One of two blades on a drone's rotor that turns clockwise, seen from above. Sizes in mm from the blade's bolt, which stands 32.5 from the rotor's axis.

- Its eye turns on an upright bush, 9.9 across, between washers 18 across and 10 apart. A wave spring under the lower washer gives way to the eye's tolerance and presses with 55 N. The hub's post begins 14.5 inward.
- It folds 90° either way. Folded, both blades lie parallel, 65 apart, and must end before the arm's hinge, 395 from the rotor's axis.
- Each blade lifts 32 N at 3,100 rpm for about 1.2 N m, and 65 N at 4,400 rpm. It must hold at 4,500 rpm.
- Rain, spray and grit; 0 to 40 °C.
- Broken blades are replaced one at a time, so they must be alike in weight.
- 4,000 a year, plus spares.

Blades must match in weight and shape, and 4,000 a year pays for a mould, so this one is moulded in PA6-GF30 on a parting that twists with it.

It reaches 320 mm from the bolt, which folds inside the 395 mm. The pitch is 305 mm: about 24° at 75 mm from the bolt and 8° at the tip. Its widest part, 54 mm seen from above, fits the 65 mm spacing when folded. Thickness falls from about 3.9 mm there to 1.9 mm at the tip, as the load does. The straighter edge leads.

The blade weighs about 0.05 kg, centred 0.15 m from the rotor's axis, so at 4,500 rpm it pulls with 0.05 x 0.15 x 471² = 1.7 kN. The eye, 21 mm across with a 10.2 mm hole, has 107 mm2 beside the bush: 16 MPa.

Two slots of 2.4 x 18 mm, cored from below, thin the thick root. The rib between them carries the underside's tension into the eye.

CAD program (FreeCAD, mm):

```python
"""Blade CW."""

import math
import FreeCAD as App
import Part
from FreeCAD import Vector

BOLT_R = 32.5
ROOT_D = 21
ROOT_T = 10
BUSH_D = 10
ROOT_CORE_X, ROOT_CORE_Y, ROOT_CORE_ANGLE = 15.5, 3, 4  # the rib between the two cores carries the tension of the root's underside into the eye
ROOT_CORE_L, ROOT_CORE_W, ROOT_CORE_DEPTH, ROOT_CORE_DRAFT = 18, 2.4, 6.5, 2
BLADE_L, BLADE_PITCH, CAMBER = 320, 305, 0.05  # 12 inch pitch; the rotor's two blades together: 6.6 kg of thrust at 3100 rpm and 2.4 N m, 13 kg at 4400 rpm and 4.8 N m
BLADE_ROWS = [  # x, straight edge, full edge, thickness, share of the pitch angle
    (3, -9, 9, 5.5, 0), (12, -12.5, 12.5, 5.5, 0.08), (22, -17, 17.5, 5.5, 0.25), (33, -20.2, 22.6, 5.4, 0.5), (46, -21.2, 28, 5.2, 0.75), (60, -21, 32.4, 5, 0.93), (75, -20.6, 33.3, 4.8, 1),
    (100, -19.5, 31.2, 4.5, 1), (135, -18, 28, 4, 1), (175, -16.2, 24.7, 3.5, 1), (220, -14.4, 21.2, 3, 1), (270, -12.4, 17.8, 2.5, 1), (324, -10.4, 14.6, 2, 1)]


def turned(points):
    """A solid of revolution from (radius, place along the axis)."""
    profile = Part.makePolygon([Vector(r, 0, z) for r, z in points + points[:1]])
    return Part.Face(profile).revolve(Vector(0, 0, 0), Vector(0, 0, 1), 360)


def prism(points):
    """An upright prism over (x, y) points, 30 to each side of the XY plane."""
    outline = Part.makePolygon([Vector(x, y, -30) for x, y in points + points[:1]])
    return Part.Face(outline).extrude(Vector(0, 0, 60))


def blade_line(row, hand, side):
    """The poles of one section from nose to tail: its back (side 1), mean line (0) or face (-1). Hand 1 leads with the straight edge, -1 with the full one."""
    x, straight, full, thick, share = row
    slope = share * BLADE_PITCH / (2 * math.pi * (x + BOLT_R))
    nose, tail = (Vector(x, y, -hand * slope * y) for y in (straight, full)[::hand])
    camber = CAMBER * share * (full - straight)
    lifts = ((0, 0.35), (0, 0.35 + 0.25 * thick), (0.3, 0.72 * thick), (0.65, 0.35 * thick), (1, 0.3))
    return [nose + (tail - nose) * s + Vector(0, 0, side * t + camber * 6 * s * (1 - s)) for s, t in lifts]


def bezier(poles):
    """A Bezier edge over its poles."""
    curve = Part.BezierCurve()
    curve.setPoles(poles)
    return curve.toShape()


def slot(length, width, z):
    """The outline of a slot along x, centred on the z axis."""
    r, h = width / 2, (length - width) / 2
    up = Vector(0, 0, 1)
    return Part.Wire([
        Part.makeLine(Vector(-h, -r, z), Vector(h, -r, z)),
        Part.makeCircle(r, Vector(h, 0, z), up, -90, 90),
        Part.makeLine(Vector(h, r, z), Vector(-h, r, z)),
        Part.makeCircle(r, Vector(-h, 0, z), up, 90, 270)])


hand = 1

plan_form = prism([(-20, -40), (BLADE_L + 9, -40), (BLADE_L - 11, 40), (-20, 40)])
tip = BLADE_ROWS[-1]
for y, x, lean in ((tip[1] - 0.6, BLADE_L + 1.7, -1), (tip[2] + 0.8, BLADE_L - 4.8, 1)):
    plan_form = plan_form.cut(prism([(x - 7, y + lean), (x + 2, y + lean), (x + 2, y - 7 * lean), (x - 1.2, y - 3.2 * lean), (x - 3.6, y - 0.9 * lean)]))

sections = []
for x, wide, high in ((0, 9.6, ROOT_T / 2 - 0.1), (12, 9, 4.3), (24, 6.5, 3.4), (35, 1.5, 1.2)):
    ellipse = Part.Ellipse(Vector(x, wide, 0), Vector(x, 0, high), Vector(x, 0, 0))
    sections.append(Part.Wire(ellipse.toShape()))
fairing = Part.makeLoft(sections, True, False, False, 8)

sections = []
for row in BLADE_ROWS:
    back, face = blade_line(row, hand, 1), blade_line(row, hand, -1)
    sections.append(Part.Wire([
        bezier(back),
        Part.makeLine(back[-1], face[-1]),
        bezier(face[::-1]),
        Part.makeLine(face[0], back[0])]))
part = Part.makeLoft(sections, True, False, False, 8)
part = part.common(plan_form)
part = part.fuse(fairing)
part = part.fuse(turned([(0, -ROOT_T / 2), (ROOT_D / 2 - 0.1, -ROOT_T / 2), (ROOT_D / 2, 0), (ROOT_D / 2 - 0.1, ROOT_T / 2), (0, ROOT_T / 2)]))
part = part.cut(Part.makeCylinder(BUSH_D / 2 + 0.1, 2 * ROOT_T, Vector(0, 0, -ROOT_T)))

# cored from below
inset = 2 * ROOT_CORE_DEPTH * math.tan(math.radians(ROOT_CORE_DRAFT))
core = Part.makeLoft([slot(ROOT_CORE_L, ROOT_CORE_W, 0), slot(ROOT_CORE_L - inset, ROOT_CORE_W - inset, ROOT_CORE_DEPTH)], True, True)
for side in (1, -1):
    place = App.Placement(Vector(ROOT_CORE_X, side * ROOT_CORE_Y, -ROOT_T / 2), App.Rotation(Vector(0, 0, 1), -side * ROOT_CORE_ANGLE))
    part = part.cut(core.transformed(place.toMatrix()))

result = part
Part.show(result)
```
